Four pillars, 40,000 a year in all, hold the top plate of a small quadcopter above its moulded propeller guard, each clamped by an M2 screw that pulls 375 N. Taking the top of a 3.2 mm brass insert as zero, the polycarbonate guard has a 3.3 mm hole over the insert and its top face lies at 4.00 mm, give or take 0.04 mm, while the plate has a recess 3.6 mm across with its floor at 13 mm. The guard must be held down without creeping loose, and a soft antenna bracket bored 3.2 mm has to grip one of the pillars between guard and plate.

If the pillar stood on the guard, 375 N on about 7.7 mm² would press the polycarbonate with 49 MPa, and it would creep. So a 3.2 mm spigot goes through the guard and stands on the insert.

The spigot is 3.97 mm long. The 5 mm collar above it therefore nips the guard by 0.03 mm, and the rest of the force runs down the metal. With the spigot held to 0.01 mm, the nip lies between -0.02 and 0.08 mm, so a guard at the low limit is located but not pressed.

Aluminium 6061-T6 is light and turns well; the spigot's end and the collar's face are cut in one set-up. The pillar is 3.5 mm across and 13 mm long overall, with a 2.2 mm bore for the screw. Its chamfered top end keeps 2.8 mm², which sees 134 MPa, half the alloy's yield.

The part in CadQuery (millimetres):

```python
"""Spacer. A spigot through the guard, a collar on it, and a pillar up to the plate; z = 0 stands on the insert."""

import cadquery as cq

M2_CLEAR = 2.2
GUARD_Z, GUARD_H = 16.5, 5
GUARD_TOP = GUARD_Z + GUARD_H
PLATE_Z = 30
LEAD_IN = 0.3
EAR_BOSS_H = 3
INSERT_D, INSERT_L = 3.2, 4                      # standard M2 moulded-in insert
INSERT_Z = GUARD_Z - EAR_BOSS_H
INSERT_TOP = INSERT_Z + INSERT_L                 # the insert stands 1 mm up into the guard's hole, as its dowel
SPACER_D, SPACER_SEAT = 3.5, 0.5                 # its top enters a seat in the plate
SPACER_H = PLATE_Z + SPACER_SEAT - INSERT_TOP
COLLAR_D, COLLAR_T, NIP = 5, 0.8, 0.03
SPIGOT_D, SPIGOT_L = INSERT_D, GUARD_TOP - NIP - INSERT_TOP
CHAMFER = 0.15

spacer = (
    cq.Workplane("XY")
    .circle(SPIGOT_D / 2).extrude(SPIGOT_L)
    .faces(">Z").workplane()
    .circle(COLLAR_D / 2).extrude(COLLAR_T)
    .faces(">Z").workplane()
    .circle(SPACER_D / 2).extrude(SPACER_H - SPIGOT_L - COLLAR_T)
    .faces("<Z").edges().chamfer(CHAMFER)
    .faces(">Z").edges().chamfer(LEAD_IN)
    .faces(">Z").workplane().hole(M2_CLEAR)
)

result = spacer
```
